- One of two pins in a folding propeller; a blade swings on each.
- Datum: top face of the hub plate, z = 0, on the pin's axis.
- Hub plate, below: PA6-GF30, 1.6 mm thick, hole 2.1 mm. The hole widens to 3.4 mm over the lowest 0.5 mm.
- Blade eye: z = 0.1 to 3.1, hole 3.2 mm. It must swing freely.
- Upper bar: z = 3.2 to 4.8, hole 3.1 mm. The pin holds it down for good.
- Load: the blade pulls sideways with about 130 N at 9,000 rpm.
- Nothing may stand out below the hub plate; above the bar there is 1.5 mm.
- Outdoors, no maintenance.
- 4,000,000 a year.

Four million small headed pins a year is work for a cold header, and 304 stainless steel heads well, rivets cold and does not rust. The pin is a shoulder rivet. Its 4.8 mm head is 0.8 mm high and lies on the bar. A 3 mm shank, 4.8 mm long, runs down to a shoulder on the hub plate.

That length sets the gap for the blade. The eye keeps its 0.1 mm above and below only if the shoulder does not sink into the nylon hub plate: its ring of 3.6 mm² bears about 360 N at 100 MPa. So the head lies on an anvil, and an orbital riveter spreads the tail, its stroke stopped at the plate's underside.

The tail is 2 mm thick and spreads to 3 mm inside the hole's wider end, flush with the underside. It leaves the header as a plain peg, 1.1 + 0.5 × (3 / 2)² = 2.2 mm long. It is the weakest place. Of the 130 N, about 69 N go to the hub plate, 0.55 mm below the shoulder: 69 × 0.55 / 0.785 mm³ = 48 MPa in bending. The steel yields above 200 MPa.

The part in build123d (millimetres):

```python
"""Blade pin, drawn as riveted. The hub plate's top face, the brief's datum, is at z = 21.9 here."""

from functools import cache
from build123d import *

HUB_Z = 20.3
HUB_PLATE = 1.6
EYE = 3
BLADE_PIN = 3
ADD = Mode.ADD


def anticlockwise(points):
    area = sum(a[0] * b[1] - b[0] * a[1] for a, b in zip(points, [*points[1:], points[0]]))
    return list(points) if area > 0 else list(points)[::-1]


def sketch(points):
    """A polygon; a third number rounds that corner. A finished sketch passes through."""
    if not isinstance(points, (list, tuple)):
        return points
    points = anticlockwise(points)
    with BuildSketch() as drawn:
        Polygon(*(p[:2] for p in points), align=None)
        for p in points:
            if p[2:] and p[2]:
                fillet(drawn.vertices().sort_by_distance((*p[:2], 0))[0], p[2])
    return drawn.sketch


def turned(profile, mode=ADD):
    """Revolves (r, z) points about z."""
    revolve(Plane.XZ * sketch(profile), Axis.Z, mode=mode)


EYE_Z = HUB_Z + HUB_PLATE + 0.1
BAR_Z = EYE_Z + EYE + 0.1
RIVET_SEAT = HUB_Z + 0.5


def blade_pin_profile(tail):
    r, top = BLADE_PIN / 2, BAR_Z + HUB_PLATE
    return [*tail, (1, HUB_Z + HUB_PLATE), (r, HUB_Z + HUB_PLATE), (r, top), (2.4, top), (2.4, top + 0.4), (2, top + 0.8), (0, top + 0.8)]


@cache
def make_blade_pin():
    with BuildPart() as pin:
        turned(blade_pin_profile([(0, HUB_Z), (1.5, HUB_Z), (1.5, RIVET_SEAT), (1, RIVET_SEAT)]))
    return pin.part


result = make_blade_pin()
```
